- Two pairs of these turn a robot's wrist drive through 90° twice, at 1 to 1.
- Datum: the point where the two shaft axes cross; z runs out along the gear's own shaft.
- Shaft: 8 mm, from z = 15.7 to 25, with a 2 x 2 x 8 mm key centred at 20.4 that stands 0.8 mm proud.
- Behind: the shaft's shoulder at z = 25, 10 to 12 mm across, with a shim of 0.3 to 0.8 mm before it that sets the mesh. On three of the four shaft ends a ball bearing starts there or 1 mm on; its inner ring is 12.9 mm outside.
- In front: an M3 screw in the shaft's end with a 12 mm washer.
- A larger bevel pair surrounds one pair, starting 33 mm from the crossing point along the 45° cone.
- 2 N m, reversing, close to 4,000 rpm, in fluid grease.
- 1,200 a year.

At 1 to 1 and 90° both gears of a pair can be the same part. I take 14 teeth of module 2.5. Their cone ends 25 mm from the crossing point, 8 mm inside the larger pair.

They are stub teeth, 2 mm above the pitch line and 2.5 below. They are 6 mm long and straight, so a mill can cut them. At 2 N m the load is about 130 N, near 30 MPa at the root. The pitch speed of 7 m/s is high for straight teeth, so the flanks are polished after case-hardening.

The front face lies at 15.2, half a millimetre beyond the shaft's end, so the washer clamps the gear and not the shaft. The hub, 12.8 mm across, ends at 24.5 and presses the shim on the shaft's shoulder, clear of any bearing's outer ring. It leaves 1.3 mm over the keyway's corners, the thinnest spot. The bore is ground after hardening.

A whole key ends at 24.4, so a shim over 0.6 mm strikes it, the thickest by 0.2 mm, and doesn't reach the shoulder. I therefore have 0.3 mm ground off one round end of every key, which is laid with that end toward the shim. It then ends at 24.1, 0.1 mm clear of the thickest shim, and the straight 6 mm that carry the load stay whole.

The model, in build123d:

```python
"""Mitre gear."""

import math
from collections import namedtuple
from build123d import *

PITCH = {3: 0.5, 4: 0.7, 5: 0.8, 6: 1, 8: 1.25, 10: 1.5, 12: 1.75, 16: 2}
TAP_DRILL = {3: 2.5, 4: 3.3, 5: 4.2, 6: 5, 8: 6.8, 10: 8.5, 12: 10.2, 16: 14}
Seat = namedtuple("Seat", "name floor d depth lead spigot", defaults=(0, 0))
Land = namedtuple("Land", "name floor depth outline fit", defaults=(None, False))


def facing_z(z, way=1, x=0, y=0):
    return Plane((x, y, z), (1, 0, 0), (0, 0, way))


def polar(radius, angle):
    return radius * math.cos(math.radians(angle)), radius * math.sin(math.radians(angle))


def rounded(points, plane=Plane.XY):
    """A polygon; a third number on a point is the radius of that corner."""
    with BuildSketch(plane) as sketch:
        Polygon(*[p[:2] for p in points], align=None)
        for x, y, radius in (p for p in points if len(p) == 3):
            fillet(sketch.vertices().sort_by_distance((x, y, 0))[0], radius)
    return sketch.sketch


def oblong(w, h, radius, plane=Plane.XY):
    with BuildSketch(plane) as sketch:
        RectangleRounded(w, h, radius)
    return sketch.sketch


def spun(points, axis=Plane.XY):
    """A body of revolution through (radius, height) points."""
    with BuildPart() as body:
        revolve(rounded(points, Plane(axis.origin, axis.x_dir, -axis.y_dir)).faces(), Axis(axis.origin, axis.z_dir))
    return body.part


def chamfered(points):
    """A turned profile; a third number on a point is the chamfer of that corner."""
    profile = []
    for before, point, after in zip([points[-1], *points], points, [*points[1:], points[0]]):
        ends = [Vector(point[:2]) + (Vector(p[:2]) - Vector(point[:2])).normalized() * point[2] for p in (before, after)] if len(point) == 3 else [Vector(point)]
        profile += [(end.X, end.Y) for end in ends]
    return profile


def prism(sketch, way):
    with BuildPart() as body:
        extrude(sketch, Vector(way).length, Vector(way).normalized())
    return body.part


def lofted(*sections):
    with BuildPart() as body:
        loft([s.face() for s in sections], ruled=True)
    return body.part


def lead_of(holes):
    return holes.fine or PITCH[holes.d]


def drill_size(holes):
    if holes.kind == "tap":
        return holes.d - holes.fine if holes.fine else TAP_DRILL[holes.d]
    return round(holes.d - 0.2, 1) if holes.kind in ("ream", "gauge") else holes.d


def drill_depth(holes):
    return holes.depth + (2.5 * lead_of(holes) if holes.kind == "tap" else 1.5 if holes.kind == "ream" else 0)


def cutters(cuts):
    """The solids that a list of seats, lands and holes takes away."""
    solids = []
    for cut in cuts:
        if isinstance(cut, Land):
            solids.append(prism(cut.floor * (cut.outline or oblong(2000, 2000, 1)), cut.floor.z_dir * cut.depth))
        elif isinstance(cut, Seat):
            r, s, h, c = cut.d / 2, cut.spigot / 2, cut.depth, cut.lead
            top = [(r, h), (s, h)] if not c else [(r, h), (s - c, h), (s, h - c)] if s else [(r, h - c), (r + c, h), (0, h)]
            solids.append(spun([(s, 0), (r, 0), *top], cut.floor))
        else:
            r, core, deep = cut.d / 2, drill_size(cut) / 2, drill_depth(cut)
            step = [(core, -cut.depth), (core, -deep)] if deep > cut.depth else []
            tip = core * math.tan(math.radians({"spot": 0, "gauge": 31}.get(cut.kind, 20)))
            hole = spun([(0, 1), (r, 1), (r, -cut.depth), *step, (0, -deep - tip)])
            solids += [cut.face.location * Pos(*p) * hole for p in cut.points]
    return solids


def turned(profile, cuts=()):
    with BuildPart() as piece:
        with BuildSketch(Plane.XZ):
            Polygon(*chamfered(profile), align=None)
        revolve(axis=Axis.Z)
        if cuts:
            add(cutters(cuts), mode=Mode.SUBTRACT)
    return piece.part


SHIM = 0.5  # picked from 0.3 to 0.8; the key's end is ground back 0.3 to clear the thickest
PRESSURE, BACKLASH = math.radians(20), 0.06  # each gear's teeth are this much thinner
KEY_RISE = {2: 1, 3: 1.4, 5: 2.3, 6: 2.8, 8: 3.3}  # depth of the keyway in the hub, by the key's width


def involute(angle):
    return math.tan(angle) - angle


def half_tooth(module, pitch_radius, radius):
    """Half the angle of a tooth at a radius, in degrees."""
    roll = math.acos(min(pitch_radius * math.cos(PRESSURE) / radius, 1))
    return math.degrees((math.pi * module / 2 - BACKLASH) / (2 * pitch_radius) + involute(PRESSURE) - involute(roll))


def keyway(bore, key, start=-100):
    return prism(rounded([(0, -key / 2), (bore / 2 + KEY_RISE[key], -key / 2), (bore / 2 + KEY_RISE[key], key / 2), (0, key / 2)], facing_z(start)), (0, 0, 200))


BEVEL_MODULE, BEVEL_FACE, BEVEL_ADDENDUM, BEVEL_DEDENDUM = 2.5, 6, 2, 2.5
BEVEL_FRONT = 25
MITRE_TEETH = 14
MITRE_FRONT = 15.2
MITRE_BACK = 21
MITRE_BORE = 8


def bevel_crown(teeth, front, back):
    """A blank's outline from its front face over the tips to its back."""
    pitch = BEVEL_MODULE * teeth / 2
    inner, rise = 1 - BEVEL_FACE / (pitch * math.sqrt(2)), BEVEL_ADDENDUM / math.sqrt(2)
    return [(2 * inner * pitch - front, front), (inner * (pitch + rise), inner * (pitch - rise), 0.3), (pitch + rise, pitch - rise, 0.3), (2 * pitch - back, back)]


def bevel_gap(teeth, z):
    """The gap between two teeth where it crosses a height."""
    pitch, cone = BEVEL_MODULE * teeth / 2, BEVEL_MODULE * teeth / math.sqrt(2)
    root, tip, base = cone - BEVEL_DEDENDUM, cone + BEVEL_ADDENDUM + 0.5, cone * math.cos(PRESSURE)

    def point(virtual, side):
        r = virtual / math.sqrt(2)
        return polar(r * z / (2 * pitch - r), side * (180 / teeth - math.sqrt(2) * half_tooth(BEVEL_MODULE, cone, virtual)))

    with BuildSketch(facing_z(z)) as gap:
        with BuildLine():
            Polyline(point(base, 1), point(root, 1), point(root, -1), point(base, -1))
            for side in (1, -1):
                Spline(*[point(base + (tip - base) * t, side) for t in (0, 0.15, 0.4, 0.7, 1)])
            ThreePointArc(point(tip, 1), point(tip, 0), point(tip, -1))
        make_face()
    return gap.sketch


def bevel_gear(profile, teeth, cuts=()):
    pitch = BEVEL_MODULE * teeth / 2
    with BuildPart() as gear:
        add(turned(profile, cuts))
        with PolarLocations(0, teeth):
            add(lofted(bevel_gap(teeth, pitch - 6), bevel_gap(teeth, pitch + 3)), mode=Mode.SUBTRACT)
    return gear.part


MITRE_HUB = BEVEL_FRONT - SHIM
MITRE_GEAR = [(MITRE_BORE / 2, MITRE_FRONT, 0.3), *bevel_crown(MITRE_TEETH, MITRE_FRONT, MITRE_BACK), (6.4, MITRE_BACK), (6.4, MITRE_HUB), (MITRE_BORE / 2, MITRE_HUB, 0.3)]
skin = bevel_gear(MITRE_GEAR, MITRE_TEETH)
room = keyway(MITRE_BORE, 2)

with BuildPart() as casting:
    add(skin)
    add(room, mode=Mode.SUBTRACT)

result = casting.part
```
